- Grips a travel stop to the side flange of an air cylinder's tube, anywhere along it. Two per stop, four per set, 24,000 a year.
- Section coordinates are (out from the tube's centre, up from the base plate), in mm.
- The flange's underside slopes at 45° from (12, 22.5) to (14, 24.5).
- The stop's bridge sits on the flange and reaches down outside it. Its inner face has a 45° slope from (17.7, 25) to (20.2, 22.5), a flat roof at 25 and an upright wall below the slope.
- The bridge is 14.6 long. Two M3 screws come down through it, 17.2 out and 7 apart, and end 19 up. Each pulls 2 kN.
- Each stop should resist at least 1.5 kN along the tube.
- The screws are turned from above only.

Pulling straight up has to grip sideways too, so the clamp is a wedge with two 45° faces, one under the flange and one against the bridge. Its section is constant, which makes it a 6063 extrusion, sawn to 14.6 mm and tapped.

Two screws pull it up with 4 kN. Shared between the two slopes, that presses each with 2.8 kN. The bridge in turn presses on the flange's top with 2 kN. For both sides of a stop the normal forces add up to 9.7 kN, and at a friction of 0.2 they hold about 1.9 kN.

The face under the flange is 2.1 mm wide, so it bears at 2830 / (2.1 x 14.6) = 92 MPa. The body is 7.6 mm wide and 4.9 high. Its top stays 0.6 mm below the bridge's roof, so the slopes seat before it bottoms. The two M3 threads go right through, and the screws fill all 4.9 mm of them.

The part in CadQuery (millimetres):

```python
"""Adjuster clamp."""

import cadquery as cq

M3 = 3
tube_h = 26
flange_w = 28
flange_edge = 1.5
undercut = 2  # 45 degree face for the adjuster's clamps
BRIDGE_W = 43
BRIDGE_L = 14.6
SKIRT = 1.3
BRIDGE_SCREWS = (34.4, 7)
WEDGE_FOOT, WEDGE_TOP = 19.5, 24.4

POCKET_X = BRIDGE_W / 2 - SKIRT
WEDGE_ROOF = WEDGE_TOP + 0.6  # the screws draw the clamp toward this face of the bridge
HEEL = 2.5  # the 45 degree face in the skirt, on which the clamp's heel rides


def wedge_outline():
    """One 45 degree face bears under the tube's flange, the other on the bridge's skirt."""
    edge_z, toe, heel = tube_h - flange_edge, flange_w / 2 - undercut + 0.4, POCKET_X - 0.2
    return [
        (toe, WEDGE_FOOT),
        (heel, WEDGE_FOOT),
        (heel, WEDGE_ROOF - HEEL + 0.2),
        (POCKET_X - HEEL + WEDGE_ROOF - WEDGE_TOP, WEDGE_TOP),
        (flange_w / 2 - edge_z + WEDGE_TOP, WEDGE_TOP),
        (toe, edge_z - undercut + 0.4),
    ]


clamp = (
    cq.Workplane("XZ")
    .polyline(wedge_outline())
    .close()
    .extrude(BRIDGE_L / 2, both=True)
    .copyWorkplane(cq.Workplane("XY", origin=(0, 0, WEDGE_TOP)))
    .pushPoints([(BRIDGE_SCREWS[0] / 2, b * BRIDGE_SCREWS[1] / 2) for b in (1, -1)])
    .hole(M3)
)

result = clamp
```
